- One of two arms that hold a user's harness over his head.
- Datum: its pivot, a 16 mm axle in a flanged bush, 18 mm outside and 12 mm long.
- Harness hook of 9 mm wire: 290 mm ahead, 455 mm up, with two more places behind it for adjustment.
- Fixed 16 mm stop peg: 31 mm ahead, 55 mm below. It must carry the load when the arm is up.
- Lock pin, 10 mm: 45 mm ahead, 36 mm below. It only keeps the arm from folding back.
- A cross strut joins both arms, 81 mm ahead and 264 mm up, by an M8 screw.
- Load: 490 N down at the hook.
- 600 a year.

The peg is only 63 mm from the pivot, so 490 N at 290 mm presses the tail on it with 490 x 290 / 63 = 2.3 kN. The tail therefore has a solid heel with a 3.9 mm deep saddle that lies against the peg. The lock pin passes through a loose 11 mm hole and stays out of the load.

From the pivot a 40 mm wide shank rises to an elbow, then runs level to the hook. In 12 mm 6061-T6 the first lightening slot sees about 133 N m, or 43 MPa. Four such slots are cut, with solid metal left at the strut's screw.

Three 16 mm holes, 45 mm apart, pass the hook's wire with room to swing. The arm is a flat outline, so it is laser-cut, and the pivot bore is reamed.

The part in FreeCAD (millimetres):

```python
"""Overhead arm."""

import math

import FreeCAD as App
import Part
from FreeCAD import Vector


def cos(angle):
    return math.cos(math.radians(angle))


def sin(angle):
    return math.sin(math.radians(angle))


def heading(a, b):
    return math.degrees(math.atan2(b[1] - a[1], b[0] - a[0]))


def place(origin, angle, a, b=0):
    """The point a along and b to the left of a heading from origin."""
    return (origin[0] + a * cos(angle) - b * sin(angle), origin[1] + a * sin(angle) + b * cos(angle))


CLEAR = {3: 3.4, 4: 4.5, 5: 5.5, 6: 6.6, 8: 9, 10: 11}  # ISO 273 medium
PLATE_T = 12
STOP_D = 16
SADDLE = 3
PUSH_BAR = (-100, 521)
LOCK_PIN = (-55, 485)
OVERHEAD_STOP = (-69, 466)
OVERHEAD_W, ELBOW, HOOK_HOLE, HOOK_HOLE_D, HOOK_PITCH = 40, (140, 455), (290, 455), 16, 45
SHANK = heading((0, 0), ELBOW)
HEAD_ROD_AT = 276  # along the shank from the pivot; the cross strut takes the harness's inward pull


def belt(circles):
    """The face inside a band laid anticlockwise round circles (x, y, r); a negative r is a hollow."""
    rings = [(Vector(x, y, 0), r) for x, y, r in circles]
    runs = []
    for (a, ra), (b, rb) in zip(rings, rings[1:] + rings[:1]):
        out = heading(a, b) - math.degrees(math.acos((ra - rb) / (b - a).Length))
        normal = Vector(cos(out), sin(out), 0)
        runs.append((a + normal * ra, b + normal * rb, out))
    edges = []
    for (centre, r), before, after in zip(rings, runs[-1:] + runs, runs):
        mid = before[2] + ((after[2] - before[2]) % 360 - 360 * (r < 0)) / 2
        edges.append(Part.Arc(before[1], centre + Vector(cos(mid), sin(mid), 0) * r, after[0]).toShape())
        edges.append(Part.LineSegment(after[0], after[1]).toShape())
    return Part.Face(Part.Wire(edges))


def slot(a, b, width):
    return belt([(*a, width / 2), (*b, width / 2)])


def bent_bar(start, knee, end, width, radius):
    """A round-ended bar with one bend of that centre-line radius."""
    turn = (heading(knee, end) - heading(start, knee) + 180) % 360 - 180
    centre = place(knee, heading(start, knee) + turn / 2, 0, math.copysign(radius / cos(turn / 2), turn))
    bends = [(*centre, radius + width / 2), (*centre, width / 2 - radius)][:: 1 if turn > 0 else -1]
    return belt([(*start, width / 2), bends[0], (*end, width / 2), bends[1]])


def plate(outline, thickness):
    return outline.translated(Vector(0, 0, -thickness / 2)).extrude(Vector(0, 0, thickness))


def hole(at, d):
    return Part.makeCylinder(d / 2, PLATE_T, Vector(at[0], at[1], -PLATE_T / 2))


def reamed_hole(d, sink):
    """The pivot's bore, with a lead-in at the upper face."""
    r, top = d / 2, PLATE_T / 2
    section = [(0, top), (sink / 2, top), (r, top - (sink / 2 - r)), (r, -top), (0, -top), (0, top)]
    face = Part.Face(Part.makePolygon([Vector(x, 0, z) for x, z in section]))
    return face.revolve(Vector(0, 0, 0), Vector(0, 0, 1), 360)


OVERHEAD_TAIL, OVERHEAD_REST = ((at[0] - PUSH_BAR[0], at[1] - PUSH_BAR[1]) for at in (LOCK_PIN, OVERHEAD_STOP))


def overhead_blank():
    """The user's weight closes the tail's heel on its stop; the pin only keeps the arm from folding back."""
    heel = place(OVERHEAD_REST, heading((0, 0), OVERHEAD_REST), -1, STOP_D / 2 + 10 - SADDLE)
    bar = plate(bent_bar((0, 0), ELBOW, HOOK_HOLE, OVERHEAD_W, 30), PLATE_T)
    tail = plate(belt([(0, 0, OVERHEAD_W / 2 + 2), (*heel, 10), (*OVERHEAD_TAIL, 14)]), PLATE_T)
    blank = bar.fuse(tail).removeSplitter()
    upright = [e for e in blank.Edges if abs(e.CenterOfMass.z) < 0.01]
    corner = min(upright, key=lambda e: (e.CenterOfMass - Vector(22, 8, 0)).Length)
    return blank.makeFillet(15, [corner])


def overhead_holes():
    slots = [
        plate(slot(place((0, 0), SHANK, a), place((0, 0), SHANK, a + 50), 12), PLATE_T)
        for a in range(70, 400, 76)
        if not a < HEAD_ROD_AT < a + 60
    ]
    hooks = [hole((HOOK_HOLE[0] - k * HOOK_PITCH, HOOK_HOLE[1]), HOOK_HOLE_D) for k in range(3)]
    return [
        *slots,
        *hooks,
        hole(OVERHEAD_REST, STOP_D),
        reamed_hole(18, 19),
        hole(OVERHEAD_TAIL, CLEAR[10]),
        hole(place((0, 0), SHANK, HEAD_ROD_AT), CLEAR[8]),
    ]


arm = overhead_blank()
for tool in overhead_holes():
    arm = arm.cut(tool)

result = arm.removeSplitter()
Part.show(result)
```
